Students bolt grippers to this piece, the last turning part of a teaching arm. Its outer face follows ISO 9409-1-31.5-4-M5: four M5 threads on Ø31.5, a Ø20 H7 centring recess and a Ø5 H7 pin hole on the same circle. Behind it, the output bearing's inner ring is 20 mm in bore and 8 mm wide, and its front face lies 16 mm behind the tool face. A hub fills the rear 4 mm of that bore, with six M3 screws on Ø14 and two Ø2.5 pins on Ø15.5 round a Ø7 cable way. A seal lip runs on Ø25 just in front of the bearing. Fixed screw heads on Ø44 stand 10.5 mm behind the tool face, and a Ø90 barrel ends 5.3 mm behind it. The payload is 1.5 kg, peak torque 12 N m and a brake stop 21 N m. One per arm, 100 a year.

The standard fixes the face; the problem is thread depth. The disc between tool face and barrel is only 4.5 mm thick, too little for an M5 in aluminium. A Ø44 boss behind it therefore reaches inside the barrel and stops 0.8 mm short of the fixed screw heads.

That gives room for threads 7.5 mm deep. With their drilled cores they end 1 mm inside the boss. They stay blind, as does the 6 mm pin hole, so a student's overlong screw can't reach the drive behind.

The Ø20 recess does two jobs: it centres the tool, and it holds the M3 hub screws' heads on a web 11.9 mm thick. Behind the boss come the Ø25 seal track and a Ø19.99 journal that stops 0.4 mm short of the hub, so the screws clamp the bearing.

The piece is turned from aluminium 6061-T6, then drilled, tapped and reamed from the tool's side. The M5 cores are finished with a flat-bottomed drill: an ordinary 118° point would run 1.3 mm deeper and break through the boss. The disc is Ø88, with a 1.5 mm chamfer.

The part in CadQuery (millimetres):

```python
"""Tool flange. z = 0 lies 5 mm behind the tool face, and +Z points into the arm."""

import math
import cadquery as cq

SEAM_GAP = 0.5
TOOL_W = 5
TOOL_D = 88
GEAR_BACK = 33
FLANGE_BACK = 44
CLAMP_GAP = 0.4  # left open at each face that mustn't seat before the crossed roller bearing is clamped
HUB_SPIGOT = 4
PIN_FIT = 0.02
REGISTER_PLAY = 0.01  # on the diameters that centre the gear
TAP_ROOM, REAM_ROOM = 1.5, 0.6  # a blind hole's flat-bottomed core goes so many pitches past its thread, or so far past the reamer

TOOL_PCD, TOOL_RECESS, TOOL_THREAD, TOOL_PIN = 31.5, 20, 5, 5  # ISO 9409-1-31.5-4-M5
TOOL_PITCH = 0.8
TOOL_THREAD_L, TOOL_PIN_L = 7.5, 6  # blind, so that nothing reaches the gear housing behind the flange

# The small cartridge
CUP_L, STACK_SCREW = 11, 35
BEARING_D, BEARING_W = 20, 8
SEAL_D = 25
HUB_T, HUB_PCD, HUB_N, HUB_HOLE = 3, 14, 6, 3.2
PIN_D, PIN_PCD = 2.5, 15.5
HUB_HEAD_Z, WAY_D = 2.7, 7
BEARING_BACK = GEAR_BACK - CUP_L - HUB_T
BEARING_Z = BEARING_BACK - BEARING_W
HEAD_Z = FLANGE_BACK - 0.5 - STACK_SCREW
WRIST_BOSS_Z = HEAD_Z - 3.8  # a wrist flange stays 0.8 below the heads of the stack screws
WRIST_BOSS_D = 44


def chamfered(corners):
    """The outline through (r, z) corners; a third number chamfers that corner."""
    points = []
    for before, corner, after in zip(corners[-1:] + corners, corners, corners[1:] + corners[:1]):
        if len(corner) == 2:
            points.append(corner)
            continue
        for other in (before, after):
            share = corner[2] / math.dist(corner[:2], other[:2])
            points.append(tuple(corner[i] + (other[i] - corner[i]) * share for i in (0, 1)))
    return points


# From the recess for the hub screws, through the cable way and round the bearing seat, to the seal's track
seat, end = (BEARING_D - REGISTER_PLAY) / 2, BEARING_BACK - HUB_SPIGOT - CLAMP_GAP
flange_hub = [
    (TOOL_RECESS / 2, HUB_HEAD_Z),
    (WAY_D / 2, HUB_HEAD_Z, 0.4),
    (WAY_D / 2, end, 0.4),
    (seat, end, 0.4),
    (seat, BEARING_Z),
    (SEAL_D / 2, BEARING_Z, 0.3),
]

# The boss that carries a small cartridge's hub down to its flange
wrist_boss = flange_hub + [
    (SEAL_D / 2, WRIST_BOSS_Z),
    (WRIST_BOSS_D / 2, WRIST_BOSS_Z, 0.5),
    (WRIST_BOSS_D / 2, -SEAM_GAP),
]

tool_flange_section = wrist_boss + [
    (TOOL_D / 2, -SEAM_GAP, 0.4),
    (TOOL_D / 2, -TOOL_W, 1.5),
    (TOOL_RECESS / 2, -TOOL_W, 0.5),
]

flange = (
    cq.Workplane("XZ")
    .polyline(chamfered(tool_flange_section))
    .close()
    .revolve(360, (0, 0), (0, 1))
)

# Two pins between the hub screws key flexspline, nut ring and flange to the hub.
hub_face = cq.Workplane("XY", origin=(0, 0, HUB_HEAD_Z))
hub_screws = hub_face.polarArray(HUB_PCD / 2, 0, 360, HUB_N).circle(HUB_HOLE / 2).extrude(BEARING_BACK)
hub_pins = (
    cq.Workplane("XY", origin=(0, 0, HUB_HEAD_Z))
    .polarArray(PIN_PCD / 2, 180 / HUB_N, 360, 2)
    .circle((PIN_D + PIN_FIT) / 2)
    .extrude(BEARING_BACK)
)
flange = flange.cut(hub_screws).cut(hub_pins)

for d, depth in (
    (TOOL_THREAD, TOOL_THREAD_L),
    (TOOL_THREAD - TOOL_PITCH, TOOL_THREAD_L + TAP_ROOM * TOOL_PITCH),
):
    flange = flange.cut(
        cq.Workplane("XY", origin=(0, 0, -TOOL_W))
        .polarArray(TOOL_PCD / 2, 45, 360, 4)
        .circle(d / 2)
        .extrude(depth)
    )

for r, depth in (
    (TOOL_PIN / 2, TOOL_PIN_L),
    (TOOL_PIN / 2 - 0.1, TOOL_PIN_L + REAM_ROOM),
):
    flange = flange.cut(
        cq.Workplane("XY", origin=(TOOL_PCD / 2, 0, -TOOL_W)).circle(r).extrude(depth)
    )

result = flange
```
